- Part of a flexing hinge: it joins the moving edge of a steel leaf spring to the underside of a feeder's tray.
- The leaf is 180 mm wide and 1.5 thick. Its moving edge has three 6.6 mm holes, at 0 and ±70 mm; the tray has M6 threads above them.
- The leaf's fixed edge is held 50 mm further back by M6 cap screws. Their heads stand 6 mm above the leaf, under the same tray, which dips by about 0.6 mm there when it swings.
- The leaf bends by 1.25° at each kick, and must bend along a straight line over its full width.
- Load: up to 290 N along the feeder from an air cylinder on the tray, and about 100 N up or down.
- 200 a year; dry and indoors.

The screw heads of the fixed edge decide the height. They stand 6 mm above the leaf, so the tray must be held higher than that. A 10 mm bar leaves 4 mm over the heads, and still more than 3 when the tray dips.

The bar is as long as the leaf is wide, 180 mm, so that the leaf can bend along one line at its edge. At 20 mm wide it reaches 10 mm past the screws' centres on either side, to keep the bend beside the clamp, not at the holes. One bar alone would not achieve that: under the leaf there would be only three screw heads, 10 mm across and 70 mm apart, which clamp it just round the holes. So each hinge takes two of these bars, 400 a year: one above the leaf and one below, which grip it between them over its full width. The screws are M6 × 30: 21.5 mm of them lies in the two bars and the leaf, and 8.5 mm in the tray's threads.

Three 6.6 mm holes in each bar let the screws pass from below through lower bar, leaf and upper bar into the tray. The 290 N along the feeder is under 100 N a screw, which the clamping friction holds.

All of this is a standard flat section, 20 × 10 mm in 6061. The shop saws it to length and drills it; no face needs milling.

CAD program (CadQuery, mm):

```python
"""Leaf bar; two to a hinge, one above the leaf and one below."""

import cadquery as cq

CLEAR = {2.5: 2.9, 3: 3.4, 4: 4.5, 5: 5.5, 6: 6.6, 8: 9, 10: 11}
BAR_SIZE = (180, 20, 10)
LEAF_HOLES = (-70, 0, 70)

result = (
    cq.Workplane("XY")
    .box(*BAR_SIZE, centered=(True, True, False))
    .translate((0, 0, -BAR_SIZE[2]))
    .faces(">Z")
    .workplane(origin=(0, 0, 0))
    .pushPoints([(x, 0) for x in LEAF_HOLES])
    .hole(CLEAR[6])
)
```
